- Job: a reducer at a robot's shoulder turns this lever, which moves the forearm through a push-pull rod.
- Reducer output: Ø54, eight M6 threads on Ø32, and a hole for a Ø4 dowel on Ø45, halfway between two threads.
- Rod: its pin stands 90 mm from the shoulder axis, on the reducer's side. The pin has a Ø8 shank, 9 mm long in the lever, and a nut behind. The rod's middle runs 10 mm off the lever's face.
- Load: 70 N m peak. The rod then pulls with up to 2.2 kN, 21° off the lever's line.
- Motion: the lever always points opposite to the forearm, which works from 90° down to 20° up.
- Stop: one fixed Ø14 buffer, 38 mm behind and 42 mm below the shoulder axis, must catch the lever a few degrees beyond both ends.
- Yearly need: 200.

The rod pulls beside the lever, not in its plane, and this decides the thickness. Along the lever the pull is 2.2 × cos 21° = 2.05 kN. Acting 15 mm from mid-thickness it bends the plate with 31 N m. Across the eye, 30 mm wide less the Ø8 hole, 10 mm of aluminium sees about 84 MPa of bending, 93 with the direct pull. The pin's 9 mm shank also ends inside it, so the nut clamps the lever.

A 2 mm recess centres the Ø62 hub on the reducer. It is bored together with the pin's hole, which holds the 90 mm.

The outline does the stopping. A hollow of R20 in one flank receives the buffer with the forearm about 23° up. A small heel behind the hub meets the same buffer at about 93° down. One buffer thus serves both ends, and milling a curved outline costs no extra piece.

The model, in OpenSCAD:

```openscad
// Crank.

$fn = 180;
eps = 0.01;

REAMED_GUIDE_D = 8;
CLEARANCE_6 = 6.6;

CRANK = 90;  // crank and forearm tail
EDGE = 1;  // chamfer round the links
LEAD = 0.5;
DOWEL_GRIP = 0.02;
PILOT = 2;  // depth of a centring recess

// size 20
GEAR_OUTPUT = 54;
OUT_PCD = 32;
OUT_COUNT = 8;
DOWEL_D = 4;
DOWEL_PCD = 45;
DOWEL_AT = 180 / OUT_COUNT;

CRANK_T = 10;
CRANK_HUB_R = 31;
CRANK_END_R = 15;
// where its two ends of travel meet the buffer
CRANK_WAIST = [52, 37, -20];
CRANK_HEEL = [52 * cos(154.5), 52 * sin(154.5), 6];

HUB = [0, 0, CRANK_HUB_R];
CRANK_CORNERS = [HUB, [CRANK, 0, CRANK_END_R], CRANK_WAIST, HUB, CRANK_HEEL];

function polar(r, angle) = [r * cos(angle), r * sin(angle)];

// The direction square to the straight run from circle a to circle b.
function run_angle(a, b) =
    atan2(b.y - a.y, b.x - a.x) - acos((a.z - b.z) / norm([b.x - a.x, b.y - a.y]));

function half_turn(angle) = angle - 360 * round(angle / 360);

// The outline that is drawn taut round circles [x, y, r], anticlockwise; r < 0 is a hollow corner.
function belt(corners, inset = 0) =
    let (n = len(corners),
         runs = [for (i = [0:n - 1]) run_angle(corners[i], corners[(i + 1) % n])])
    [for (i = [0:n - 1])
        let (c = corners[i],
             start = runs[(i + n - 1) % n],
             sweep = half_turn(runs[i] - start),
             steps = ceil(abs(sweep) * $fn / 360))
        for (k = [0:steps])
            [c.x, c.y] + polar(c.z - inset, start + sweep * k / steps)];

// A plate with the belt's outline, chamfered round both faces.
module link(corners, thickness, edge) {
    levels = [[0, edge], [edge, 0], [thickness - edge, 0], [thickness, edge]];
    n = len(belt(corners));
    top = (len(levels) - 1) * n;
    polyhedron(
        points = [for (l = levels) for (p = belt(corners, l[1])) [p.x, p.y, l[0]]],
        faces = concat(
            [[for (i = [0:n - 1]) i]],
            [[for (i = [n - 1:-1:0]) top + i]],
            [for (l = [0:len(levels) - 2]) for (i = [0:n - 1])
                let (j = (i + 1) % n)
                [l * n + i, (l + 1) * n + i, (l + 1) * n + j, l * n + j]]
        )
    );
}

// A recess down from z = 0, with a lead-in at its mouth.
module cut_bore(d, depth, lead = LEAD) {
    rotate_extrude()
        polygon([[0, eps], [d / 2 + lead + eps, eps], [d / 2, -lead],
                 [d / 2, -depth], [0, -depth]]);
}

module through_hole(d) {
    translate([0, 0, -1])
        cylinder(d = d, h = CRANK_T + 2);
}

difference() {
    link(CRANK_CORNERS, CRANK_T, EDGE);

    translate([0, 0, CRANK_T])
        cut_bore(GEAR_OUTPUT, PILOT);

    for (k = [0:OUT_COUNT - 1])
        rotate([0, 0, 360 * k / OUT_COUNT])
            translate([OUT_PCD / 2, 0, 0])
                through_hole(CLEARANCE_6);

    translate([CRANK, 0, 0])
        through_hole(REAMED_GUIDE_D);

    rotate([0, 0, 180 + DOWEL_AT])
        translate([DOWEL_PCD / 2, 0, 0])
            through_hole(DOWEL_D - DOWEL_GRIP);
}
```
